A belt drive on the hip needs a guard against fingers and snow, and the motor behind it needs a pan underneath. Datum: gear axis on the wall's belt side; y rearward, z up, x through the wall toward gear and motor; mm.

The motor's axis is at y 60.9, z −54.8, and shifts 1.5 either way along the line from the gear. The belt runs at radius 19.9 round the gear's pulley; the small pulley's flanges have radius 11. Shafts end at x −12.

The wall is 10 thick. It has one M4 thread 40 from the gear along that line, and round the motor's axis a recess 26.5 along the line, 35.9 across and 3.2 deep. Beyond the wall stand the gear's boss, radius 43, and the motor, radius 23, to x 66. From x 20 to 43 a pad for the motor's hoses stands out rearward, to radius 26.9. On the belt side the hip's tail passes over the guard at y 40 to 50; its underside slopes from z −7.3 at the wall to −9.5 at x −15.5. A cable band winds round the gear beyond x 40, forward of y 44. Twenty a year.

A dish and a pan in one piece, with walls of 1.8 mm, and 1.1 mm along the dish's rounded edge, suit printing in PA12. At twenty a year no mould is worth making.

The dish is 15.5 mm deep, which leaves 1.7 mm beyond the shafts' ends. Its radius is 23 mm at the gear, so the belt runs 1.3 mm clear inside, and at the motor it is wide enough to cover the screws. A rib closes it along the wall's edge, where fingers could reach in.

There is only one thread, and a guard on one screw could turn into the belt. Two tabs, 2.5 mm deep, therefore sit in the motor's recess with 0.25 mm of play and hold its angle.

The pan goes on from the dish past the wall, 63 mm long, under gear and motor. It keeps 2.7 mm from the motor's round and 1.9 mm from the flank of its hose pad, more than the 1.5 mm of belt adjustment. From x 39 on it is cut away forward of y 44, so that the cable band can wind round the gear.

The part in build123d (millimetres):

```python
"""Pitch belt guard. Shuts the belt in, and goes on as a pan under the motor.
Drawn in the hip's frame: the wall's belt side is at x = 26.9; y and z are measured from the gear's axis."""

import math
from typing import NamedTuple
from build123d import *

HIP_X = 62  # yaw axis from the middle
LEG_IN, HUB_OUT = 100, 5  # roll axis to the leg's inner face; the carriage's hub stands out of that face, so that the read head clears it
PELVIS_Z = 685  # seat of the yaw gears
CLEARANCE = {2.5: 2.9, 2.9: 3.4, 3: 3.4, 4: 4.5, 5: 5.5, 6: 6.6, 8: 9, 10: 10.5}
COUNTERBORE = {2.9: 6.5, 3: 6, 4: 8, 5: 9, 6: 11, 8: 14.5}
BEARINGS = {"688": (8, 16, 5), "6900": (10, 22, 6), "6000": (10, 26, 8), "7000": (10, 26, 8), "6001": (12, 28, 8)}  # bore, outside, width
LEAD_IN = 0.4


class Bolts(NamedTuple):
    """A set of screws. face: where the two pieces meet, z toward the heads. grip: from there to the heads."""
    face: Plane
    spots: list
    m: float
    grip: float
    length: float
    kind: str = "ISO4762"


def polar(r, angle):
    return (r * math.cos(math.radians(angle)), r * math.sin(math.radians(angle)))


def facing(way, at):
    """The plane square to an axis at that coordinate, z along way ("+x", "-y", ...).
    Seen from outside, its own y points up (to the rear, for "+z")."""
    across = {"+x": (0, 1, 0), "-x": (0, -1, 0), "+y": (-1, 0, 0), "-y": (1, 0, 0), "+z": (1, 0, 0), "-z": (1, 0, 0)}[way]
    axis = Vector(*(way[1] == letter for letter in "xyz"))
    return Plane(axis * at, across, axis * (1 if way[0] == "+" else -1))


def seen_from_behind(plane, depth=0):
    """The opposite face of a plate of that depth; its y is the other way round."""
    return Plane(plane.origin - plane.z_dir * depth, plane.x_dir, -plane.z_dir)


PLATE = 10  # every wall that carries a motor or a gear
MOTOR_D = 46
MOTOR_CIRCLE = 34
BELT_PITCH = 3
SMALL_TEETH = 20
LARGE_TEETH = 40
PULLEY_W = 11
PULLEY_GAP = 1
MOTOR_SPOTS = [polar(MOTOR_CIRCLE / 2, angle) for angle in (60, 120, 240, 300)]  # from the belt's line: a key reaches them beside the belt
MOTOR_RECESS_R = 3.25


class Gear(NamedTuple):
    """A strain wave unit with its crossed roller bearing. z = 0 is the case's foot, the output faces +z."""
    size: int
    ratio: int
    d: float
    length: float
    shoulder: float
    case_circle: float
    case_screws: int
    case_screw: float
    out_circle: float
    out_m: float
    out_thread: float
    grams: int
    rated: float
    peak: float
    series: str

    @property
    def spigot(self):
        return self.case_circle - 8

    @property
    def race(self):
        return self.case_circle - 12

    @property
    def far_bearing(self):
        return self.length - SPIGOT - END_PLAY - BEARINGS["688"][2]

    @property
    def head_r(self):
        return self.race / 2 + RING_T + HEAD_GAP

    @property
    def teeth_d(self):
        return self.size * 2.54


FLAT_CUP = "CSD-2UH"
GEAR_25 = Gear(25, 120, 85, 37.1, 33, 79, 18, 40, 42, 8, 12, 1200, 75, 117, FLAT_CUP)  # its bearing takes 156 Nm of tilt
SPIGOT = 2
END_PLAY = 0.1
RING_T, HEAD_GAP = 1.8, 0.4  # the output's magnetic ring; the read head is slid against a feeler on it


class Stage(NamedTuple):
    """A motor, its belt and its gear on one wall. plane: the wall's gear side, in its link's frame."""
    plane: Plane
    gear: Gear | None
    belt: int  # teeth
    toward: float  # where the motor lies
    flat: float  # where the large pulley's set screw points
    ports: float  # where the motor's hose elbows point, from the belt's line
    lead: float  # where its plug sits, likewise
    forward: bool = False  # the cable leaves the plug toward the wall
    head: float = 0  # where the output encoder's read head sits
    boss: float = 0  # the gear stands this far off the wall
    large: int = LARGE_TEETH

    @property
    def centres(self):
        free, step = (self.belt - (SMALL_TEETH + self.large) / 2) * BELT_PITCH, (self.large - SMALL_TEETH) * BELT_PITCH / 2 / math.pi
        return (free + math.sqrt(free**2 - 8 * step**2)) / 4

    @property
    def motor(self):
        return polar(self.centres, self.toward)

    @property
    def seat(self):
        return self.plane.offset(self.boss)

    @property
    def output(self):
        return self.seat.offset(self.gear.length)


PITCH_BOSS = 21
LOBE_R = MOTOR_D / 2
PITCH_X = LEG_IN - HUB_OUT - GEAR_25.length - PITCH_BOSS
COVER_DEPTH, COVER_WALL = 15.5, 1.8
PITCH_GUARD = (23, 14.5, 40)
COVER_TAB, COVER_TAB_PLAY = (7, 13, 2.5), 0.25  # two tabs key each cover in the recess of its motor's screws: long, from the belt's line, deep
PAN_R, PAN_CORNER, PAN_END, PAN_RIM = 27.5, (-15, -35, 8), 90, (-40, 72)  # the grey pan under the pitch motor; its rim's height at the front, and its rear end
PAN_STEP = (66, 44)  # outward and forward of here it is open, for the harness that winds round the gear
PELVIS_TOP = PELVIS_Z + PLATE + PULLEY_W + 2 * PULLEY_GAP
FLOOR_Z = PELVIS_TOP + PLATE
YAW = Stage(Plane((HIP_X, 0, PELVIS_Z), (1, 0, 0), (0, 0, -1)), GEAR_25, 68, -157, 90, -160, -70, forward=True)
HIP_PITCH = Stage(facing("+x", PITCH_X), GEAR_25, 85, -42, -120, 20, 20, forward=True, head=-40, boss=PITCH_BOSS)


def motor_plane(stage):
    """The motor's mounting face, x along the belt's line. The yaw motor stands on the trunk's floor."""
    at, along = stage.plane.from_local_coords(stage.motor), stage.plane.from_local_coords(stage.motor) - stage.plane.origin
    return Plane((at.X, at.Y, FLOOR_Z), along, (0, 0, 1)) if stage is YAW else Plane(at, along, stage.plane.z_dir)


def cover_bolt(stage, sizes):
    x, y = polar(sizes[2], stage.toward)
    return Bolts(seen_from_behind(stage.plane, PLATE), [(x, -y)], 4, COVER_DEPTH - 3, 20, "ISO7380")


DOWN = (Align.CENTER, Align.CENTER, Align.MAX)
UP = (Align.CENTER, Align.CENTER, Align.MIN)


def block(x, y, z, mode=Mode.ADD):
    """A box between the limits x, y and z."""
    with Locations((sum(x) / 2, sum(y) / 2, sum(z) / 2)):
        Box(abs(x[1] - x[0]), abs(y[1] - y[0]), abs(z[1] - z[0]), mode=mode)


def bosses(plane, spots, d, height):
    with Locations(plane), Locations(*spots):
        Cylinder(d / 2, height, align=UP)


def holes(plane, spots, d, depth, lead_in=0, pointed=False):
    with Locations(plane), Locations(*spots):
        Cylinder(d / 2, depth, align=DOWN, mode=Mode.SUBTRACT)
        if pointed:
            with Locations((0, 0, -depth)):
                Cone(0, d / 2, 0.3 * d, align=DOWN, mode=Mode.SUBTRACT)
        if lead_in:
            Cone(d / 2, d / 2 + lead_in, lead_in, align=DOWN, mode=Mode.SUBTRACT)


def clearance_holes(bolts, thickness=None):
    """Through the piece under the heads; counterbored where it is thicker than the grip."""
    thickness = thickness or bolts.grip
    holes(bolts.face.offset(thickness), bolts.spots, CLEARANCE[bolts.m], thickness)
    if thickness > bolts.grip:
        holes(bolts.face.offset(thickness), bolts.spots, COUNTERBORE[bolts.m], thickness - bolts.grip)


def outline(plane, points, radius=0):
    """A polygon; a point with a third number has that corner radius, the others have radius."""
    with BuildSketch(plane) as sketch:
        turn = sum(a[0] * b[1] - a[1] * b[0] for a, b in zip(points, [*points[1:], points[0]]))
        Polygon(*[p[:2] for p in (points if turn > 0 else points[::-1])], align=None)
        for x, y, *own in points:
            if r := own[0] if own else radius:
                fillet(sketch.vertices().sort_by_distance((x, y, 0))[0], r)
    return sketch.sketch


def wrapped(plane, discs):
    """What a belt would enclose round the discs (x, y, radius), which are listed anticlockwise."""
    def tangent(a, b):
        angle = math.degrees(math.atan2(b[1] - a[1], b[0] - a[0]) - math.acos((a[2] - b[2]) / math.dist(a[:2], b[:2])))
        return angle, [Vector(*c[:2]) + Vector(*polar(c[2], angle)) for c in (a, b)]

    runs = [tangent(a, b) for a, b in zip(discs, [*discs[1:], discs[0]])]
    with BuildSketch(plane) as sketch:
        with BuildLine():
            for disc, (before, (_, start)), (after, (end, onward)) in zip(discs, [runs[-1], *runs[:-1]], runs):
                if disc[2]:
                    ThreePointArc(start, Vector(*disc[:2]) + Vector(*polar(disc[2], before + (after - before) % 360 / 2)), end)
                Line(end, onward)
        make_face()
    return sketch.sketch


def belt_cover(stage, sizes, outside, inside):
    """A shallow dish over a belt, on one screw. A tab on either side of the small pulley keeps it from turning."""
    bolt, face, motor = cover_bolt(stage, sizes), stage.plane.offset(-PLATE), motor_plane(stage).offset(-PLATE)
    long, start, deep = COVER_TAB
    with BuildSketch(motor) as cheeks:
        Rectangle(long, MOTOR_D - COVER_WALL)
        Rectangle(long, 2 * start, mode=Mode.SUBTRACT)
    with BuildSketch(motor) as tabs:
        Rectangle(long, 2 * (MOTOR_SPOTS[0][1] + MOTOR_RECESS_R - COVER_TAB_PLAY))
        Rectangle(long, 2 * start, mode=Mode.SUBTRACT)
    with BuildPart() as part:
        extrude(face * outside, COVER_DEPTH, -face.z_dir)
        fillet(part.faces().sort_by(Axis(face.origin, face.z_dir))[0].edges(), 3.5)
        extrude(face * inside - cheeks.sketch, COVER_DEPTH - COVER_WALL, -face.z_dir, mode=Mode.SUBTRACT)
        extrude(tabs.sketch, deep, face.z_dir)
        chamfer(part.edges().group_by(Axis(face.origin, face.z_dir))[-1], LEAD_IN)
        bosses(bolt.face, bolt.spots, 11, COVER_DEPTH - 1)
        clearance_holes(bolt, COVER_DEPTH)
    return part.part


def pan_outline(inset):
    """Round the belt, and round the underside of the pitch gear and its motor; its upper edge passes under the tail."""
    (low, top, _), (y, z, r) = PITCH_GUARD, PAN_CORNER
    edge = HIP_PITCH.toward + math.degrees(math.acos((low - top) / HIP_PITCH.centres))
    with BuildSketch() as sketch:
        add(wrapped(Plane.XY, [(0, 0, low - inset), (y, z, r - inset), (*HIP_PITCH.motor, PAN_R - inset)]))
        with Locations(polar(low - inset + 0.1, edge)):
            Rectangle(50, 300, rotation=edge, align=(Align.MIN, Align.CENTER), mode=Mode.SUBTRACT)
        with Locations(HIP_PITCH.motor):  # over the motor's screws
            Circle(LOBE_R - inset)
    return sketch.sketch


outside, inside, face = pan_outline(0), pan_outline(COVER_WALL), HIP_PITCH.plane.offset(-PLATE)
with BuildSketch(face) as pan:
    add(outside)
    add(inside, mode=Mode.SUBTRACT)
    add(outline(Plane.XY, [(-30, PAN_RIM[0]), (0, PAN_RIM[0]), (PAN_RIM[1], HIP_PITCH.motor[1]), (PAN_RIM[1], -100), (-30, -100)]), mode=Mode.INTERSECT)
with BuildSketch() as room:
    add(inside)
    with Locations(polar(PITCH_GUARD[0] - COVER_WALL / 2, HIP_PITCH.toward - 90)):  # a rib along the wall's edge keeps fingers from the belt
        Rectangle(3 * HIP_PITCH.centres, COVER_WALL, rotation=HIP_PITCH.toward, mode=Mode.SUBTRACT)
with BuildPart() as part:
    add(belt_cover(HIP_PITCH, PITCH_GUARD, outside, room.sketch))
    extrude(pan.sketch, PAN_END - face.origin.X, face.z_dir)
    block((PAN_STEP[0], PAN_END), (-GEAR_25.d, PAN_STEP[1]), (-2 * GEAR_25.d, 0), Mode.SUBTRACT)

result = part.part
```
